This wheel drives the link track of a toy vehicle and carries a larger outer wheel.

- Datum: the drive axle's axis and the track's middle plane.
- Track: acetal bars of 1.9 mm at 7.25 mm pitch, between cheeks 3.2 mm apart. The treads begin 3.4 mm outside the bars' centre line. The cheeks reach 3 mm inside it. A turn can push a link 0.9 mm sideways as it arrives.
- 62 rpm must give about 0.16 m/s.
- The track's other run passes 27.5 mm from the axis and must not be touched.
- Cross axle: 4.8 mm over the tips, arms 1.8 mm. Torque 0.085 N m, 0.24 N m at stall.
- A fixed block stands 5.5 mm inward.
- The outer wheel's back is 5.1 mm outward. Its 25 mm bore is 6.6 mm deep, with two opposite keys 2.4 mm wide. It must stay on and turn with this wheel.
- 40,000 a year.

At 62 rpm, 0.16 m/s is 155 mm a turn, or 21.4 links, so the wheel has 21 pockets. The bars then run at a radius of 24.3 mm. Tips at 25.8 mm stay clear of the other run's bars, which begin at 26.5 mm. Its cheeks reach in further, to 27.5 - 3 = 24.5 mm, so the teeth dip 1.3 mm between them. Teeth that thinned to 1.2 mm only at their tips would have just 0.4 mm a side at the cheeks' edges, and touch them when a turn pushes that run further aside. So the teeth are down to 1.2 mm by 24.4 mm from the axis, which leaves 1 mm a side.

PA6 is tough and wears well against acetal bars. The web is 2.6 mm thick, which leaves 0.3 mm to each cheek. The teeth lose another 0.7 mm a side between 22.9 and 24.4 mm from the axis, so they catch a link that arrives 0.9 mm off and draw it onto the full web, which its cheeks straddle by 1.6 mm. The pockets leave 0.3 mm round each bar.

Stall torque pulls with 240 / 24.3 = 9.9 N. Should one tooth take it all, 4.6 mm wide and 1.3 mm thick at the bars, that is a shear of only 1.7 N/mm2. The 7.8 mm long hub grips the axle and ends 0.2 mm short of the block.

A ring on the outer side presses into the 25 mm bore with about 0.1 mm of interference on the radius. Two slots take the keys, so torque doesn't rest on the press fit. The mould parts in the middle of the web and needs no slides.

The model, in FreeCAD:

```python
"""Sprocket."""

from math import pi, radians, sin, tan
import FreeCAD as App
import Part
from FreeCAD import Vector

M = 8
THICK, WIDE = 7.8, 7.4  # length and diameter of the hub
FACE, END = THICK / 2, WIDE / 2
AXLE, ARM, GRIP = 4.8, 1.8, 0.1  # over the tips, arm, and how tight a cross hole is
DRAFT = 0.7  # degrees, on the hub and its cross hole
SLOPE = tan(radians(DRAFT))
MIDDLE_Y = 68
WEB_OFFSET = 1.4  # of the web, outward from the middle of the hub
TRACK_Y = MIDDLE_Y + WEB_OFFSET
PITCH = 7.25
LINK_BAR = 1.9
CHAIN_GAP = 3.2
WEB = CHAIN_GAP - 0.6
SPROCKET_TEETH, ADDENDUM = 21, 1.5
LEAD_IN = 0.7  # off the sides of the teeth, so that they draw in a link that a turn has pushed aside
THIN_R = 24.4  # from here outward the teeth are at their thinnest, as they dip between the cheeks of the track's other run
SPROCKET_R = PITCH / 2 / sin(pi / SPROCKET_TEETH)
WHEEL_RIM = 4.7
WHEEL_BORE = 25
WHEEL_KEY = 2.4
WHEEL_Y = 74.5

ORIGIN, X, Z = Vector(0, 0, 0), Vector(1, 0, 0), Vector(0, 0, 1)


def turned(*profile):
    """A solid of revolution about Z, from (radius, z) corners."""
    points = [Vector(r, 0, z) for r, z in profile]
    return Part.Face(Part.makePolygon(points + points[:1])).revolve(ORIGIN, Z, 360)


def cross_hole(half):
    """A through hole that grips an axle."""
    spread = half * SLOPE
    arms = []
    for length, width in ((AXLE - GRIP, ARM - GRIP), (ARM - GRIP, AXLE - GRIP)):
        x, z = length / 2, width / 2
        # a wedge widens along Y, so it is turned up and down onto Z
        arm = Part.makeWedge(-x, 0, -z, -z - spread, -x - spread, x, half, z, z + spread, x + spread)
        arms += [arm.rotated(ORIGIN, X, 90), arm.rotated(ORIGIN, X, -90)]
    return arms[0].multiFuse(arms[1:]).removeSplitter()


def hub():
    """The hub; the middle of the web lies at z = 0."""
    ends = [(END - abs(z) * SLOPE, z) for z in (-FACE - WEB_OFFSET, 0, FACE - WEB_OFFSET)]
    return turned((0, ends[0][1]), *ends, (0, ends[-1][1]))


def tooth_lead_in(tip):
    """The ring that comes off the side of teeth which stand on z = 0 and reach out to the radius tip; it has its full depth from THIN_R outward."""
    return turned((THIN_R - ADDENDUM, 0), (tip + ADDENDUM, 0), (tip + ADDENDUM, LEAD_IN), (THIN_R, LEAD_IN))


def make_sprocket():
    """The drive axle lies on Z, which looks outward; z = 0 is the track's middle plane, and a pocket lies on +X."""
    step, ring = WHEEL_Y - TRACK_Y, WHEEL_BORE / 2
    low = -WEB / 2
    sprocket = Part.makeCylinder(SPROCKET_R + ADDENDUM, WEB, Vector(0, 0, low))  # teeth and web

    seat = Part.makeCylinder(LINK_BAR / 2 + 0.3, WEB, Vector(SPROCKET_R, 0, low))
    corners = [Vector(SPROCKET_R + x, y, low) for x, y in ((-0.5, -1.1), (2, -2.3), (2, 2.3), (-0.5, 1.1))]
    mouth = Part.Face(Part.makePolygon(corners + corners[:1])).extrude(Vector(0, 0, WEB))
    pocket = seat.fuse(mouth).removeSplitter()
    window = Part.makeCylinder(2.8, WEB, Vector(18, 0, low))
    gaps = [pocket.rotated(ORIGIN, Z, 360 * i / SPROCKET_TEETH) for i in range(SPROCKET_TEETH)]
    gaps += [window.rotated(ORIGIN, Z, 360 * i / 7) for i in range(7)]
    sprocket = sprocket.cut(gaps)

    lead_in = tooth_lead_in(SPROCKET_R + ADDENDUM)
    sprocket = sprocket.cut(lead_in.translated(Vector(0, 0, -WEB / 2)))
    sprocket = sprocket.cut(lead_in.rotated(ORIGIN, X, 180).translated(Vector(0, 0, WEB / 2)))

    sprocket = sprocket.fuse(turned((ring - 1.7, 0), (ring + 1.2, 0), (ring + 1.1, step), (ring + 0.16, step), (ring + 0.1, step + WHEEL_RIM), (ring - 0.3, step + WHEEL_RIM + 0.6), (ring - 1.5, step + WHEEL_RIM + 0.6))).removeSplitter()
    key = WHEEL_KEY + 0.2
    sprocket = sprocket.cut(Part.makeBox(2 * WHEEL_BORE, key, 2 * M, Vector(-WHEEL_BORE, -key / 2, step)))  # slots for the outer wheel's keys
    sprocket = sprocket.fuse(hub()).removeSplitter()
    return sprocket.cut(cross_hole(FACE + 2 * WEB_OFFSET)).removeSplitter()


result = make_sprocket()
Part.show(result)
```
